A desk robot's upper plate carries its electronics and the pupils' own additions. Measured from the plate's centre, with the nose toward -y, it rests on M3 standoffs at (±58.4, 23.6) and (±40.1, -48.6); an electronics tray, 77 x 57 mm and centred at (0, 30), is held from below by 2.9 mm screws at (±20, 16) and (±20, 44); and 24 wires of 1.3 mm come up through the middle, the largest plug being 17.8 x 5.7 mm. Additions of up to 0.15 kg are fixed ahead of the tray by building-block cross axles, 4.8 mm across with 1.8 mm arms, on an 8 mm grid, a hand presses on the tray's middle with 50 N, the storage compartment is 155 mm wide, and 3,000 plates are needed a year.

The plate is laser cut from 3 mm acrylic: thirty cross-shaped holes cost only cutting time. It is a 139 mm disc, which just holds the tray's rear corners.

The crosses are 5.8 mm across with 2.2 mm arms, so the axles pass with play. They are staggered on the 8 mm grid. Filling every grid point would leave 2.2 mm between neighbours; the stagger leaves over 5 mm.

The lead slot is 22 x 13 mm. The tray covers its rear part and leaves about 7.8 mm, enough for the 5.7 mm plug if that goes first.

The hand loads each rear standoff with 27 N, 58.4 mm from the middle. On the 63 mm of plate behind the slot that gives 27 x 58.4 / (63 x 3² / 6) = 17 MPa, about a quarter of acrylic's strength. Four spare 3.2 mm holes complete the ring of eight.

CAD program (CadQuery, mm):

```python
"""Top deck."""

import math
import cadquery as cq

M3_CLEAR = 3.2
DECK_D = 139
DECK_T = 3
RIM_CIRCLE, RIM_ANGLES = 126, (22, 50.5)
GRID, CROSS_SPAN, CROSS_ARM, CROSS_Y = 8, 5.8, 2.2, -3.5
CROSS_ROWS = [(2, 4), (1, 3, 5), (2, 4), (1, 3, 5), (2, 4), (1, 3), (2,)]  # grid steps to each side, row by row toward the nose
SLOT_L, SLOT_W = 22, 13
TRAY_Y = 30
TRAY_SCREWS = (40, 28)
SIDES = (1, -1)  # the robot's left, then its right


def corners(pitches, y=0):
    return [(a * pitches[0] / 2, y + b * pitches[1] / 2) for b in SIDES for a in SIDES]


def polar(radius, degrees):
    return radius * math.cos(math.radians(degrees)), radius * math.sin(math.radians(degrees))


def rim_holes(*angles):
    return [(side * x, y) for x, y in (polar(RIM_CIRCLE / 2, a) for a in angles) for side in SIDES]


STANDOFF_AT = rim_holes(RIM_ANGLES[0], -RIM_ANGLES[1])
SPARE_RIM_AT = rim_holes(-RIM_ANGLES[0], RIM_ANGLES[1])
TRAY_SCREW_AT = corners(TRAY_SCREWS, TRAY_Y)
CROSS_AT = [(side * step * GRID, CROSS_Y - k * GRID) for k, steps in enumerate(CROSS_ROWS) for step in steps for side in SIDES]


def cross_hole():
    across = cq.Workplane("XY").rect(CROSS_SPAN, CROSS_ARM).extrude(DECK_T).edges("|Z").fillet(0.5)
    along = cq.Workplane("XY").rect(CROSS_ARM, CROSS_SPAN).extrude(DECK_T).edges("|Z").fillet(0.5)
    inner = cq.selectors.BoxSelector((-CROSS_ARM, -CROSS_ARM, 0), (CROSS_ARM, CROSS_ARM, DECK_T))
    return across.union(along).edges("|Z").edges(inner).fillet(0.8)


cross = cross_hole().val()
crosses = cq.Workplane("XY").pushPoints(CROSS_AT).eachpoint(lambda loc: cross.moved(loc))

deck = (
    cq.Workplane("XY")
    .circle(DECK_D / 2)
    .slot2D(SLOT_L, SLOT_W)
    .pushPoints(STANDOFF_AT + SPARE_RIM_AT + TRAY_SCREW_AT)
    .circle(M3_CLEAR / 2)
    .extrude(DECK_T)
    .cut(crosses)
)

result = deck
```
